We need a support for the rear end of the handwheel shaft that tilts a welding table. It hangs on the inner face of an upright steel side plate, 6.35 mm thick and reachable from outside.

Take the plate's inner face and the handwheel's hub face as datums. The shaft runs parallel to the plate, 21 mm from it. Its 20 mm journal turns in a bronze bush, 23 mm outside and 15 long, pressed into your part. Centre the part 45 mm ahead of the hub. A 30 mm drum on the shaft ends 75 mm ahead of the hub, and a gearbox swings past 42 mm from the plate.

Worst load is 2.1 kN straight down on the bush, with the table loaded and its lock on. Shaft thrust is taken elsewhere. The shaft's other bearing is 160 mm away, so alignment must survive a strip-down. Expect grease and grinding dust. 300 a year.

The part only has to hold a bush square to the shaft and carry 2.1 kN, so a plain block of S235 bar, milled and bored, is enough. It is 25.4 mm along the shaft, 50 high and 37 out from the plate, 5 mm short of the gearbox's sweep.

The 23 mm bore leaves 4.5 mm of steel on the free side and 13.5 above and below. The bush sees 2,100 / (20 × 15) = 7 MPa.

Two M6 threads enter from the seat, 15 mm above and below the shaft's axis, and stay outside the bore. The load, 21 mm off the plate, tries to pry the block away with 44 N m; with the lower edge as pivot, the upper screw takes about 1 kN.

A 6 mm dowel between the screws brings the block back to the same place after a repair, and the shaft squares it. Its hole stops 2.6 mm short of the bore. If the screws' friction failed, the dowel would carry the load at 74 MPa in shear.

The part in OpenSCAD (millimetres):

```openscad
/* Rear worm block. x runs along the shaft toward the handwheel, whose hub face is at x = 170; y runs up from the shaft's axis;
z = 0 is the plate's inner face, and the block lies on its -z side. */

$fn = 96;

PLATE_T = 6.35;
PLATE_Y = 134;
PITCH = 1;  // M6
DOWEL = 6;
DOWEL_L = 12;
DOWEL_GRIP = 0.015;
DOWEL_TIGHT = DOWEL - DOWEL_GRIP;
WORM_Y = -113;
WORM_BUSH = 23;
BLOCK_AXIS = WORM_Y + PLATE_Y;
BLOCK_SCREWS = 15;
BLOCK_TAP = 10;
REAR_BLOCK_X = 125;
REAR_BLOCK = [25.4, 50, 37];  // along the shaft, high, out from the plate
BORE_CHAMFER = 0.5;
eps = 0.01;

function drill_point(d) = d / 2 / tan(59);

function tap_drill(d) = d - PITCH;

// How deep a blind hole is drilled for a thread of that depth.
function drill_depth(depth) = depth + 2 * PITCH;

// A blind thread from z = 0 down, with its drilled end.
module tapped_hole(d, depth) {
    core = tap_drill(d);
    end = drill_depth(depth);
    rotate_extrude()
        polygon([
            [0, eps], [d / 2, eps], [d / 2, -depth], [core / 2, -depth],
            [core / 2, -end], [0, -end - drill_point(core)]
        ]);
}

// A blind hole from z = 0 down, reamed tight.
module dowel_hole(depth) {
    translate([0, 0, -depth])
        cylinder(d = DOWEL_TIGHT, h = depth + eps);
    translate([0, 0, -depth - 0.7])
        cylinder(r = DOWEL / 2 - 0.1, h = depth + 0.7 + eps);
}

// The bush's bore from z = 0 up, chamfered at z = 0.
module bush_bore(d, length, c) {
    r = d / 2;
    rotate_extrude()
        polygon([
            [0, -eps], [r + c + eps, -eps], [r, c],
            [r, length + eps], [0, length + eps]
        ]);
}

start = REAR_BLOCK_X + REAR_BLOCK[0] / 2;

difference() {
    translate([REAR_BLOCK_X - REAR_BLOCK[0] / 2, -REAR_BLOCK[1] / 2, -REAR_BLOCK[2]])
        cube(REAR_BLOCK);

    translate([start, 0, -BLOCK_AXIS])
        rotate([0, -90, 0])
            bush_bore(WORM_BUSH, REAR_BLOCK[0], BORE_CHAMFER);

    for (y = [-BLOCK_SCREWS, BLOCK_SCREWS])
        translate([REAR_BLOCK_X, y, 0])
            tapped_hole(6, BLOCK_TAP);

    translate([REAR_BLOCK_X, 0, 0])
        dowel_hole(DOWEL_L - PLATE_T + 0.5);
}
```
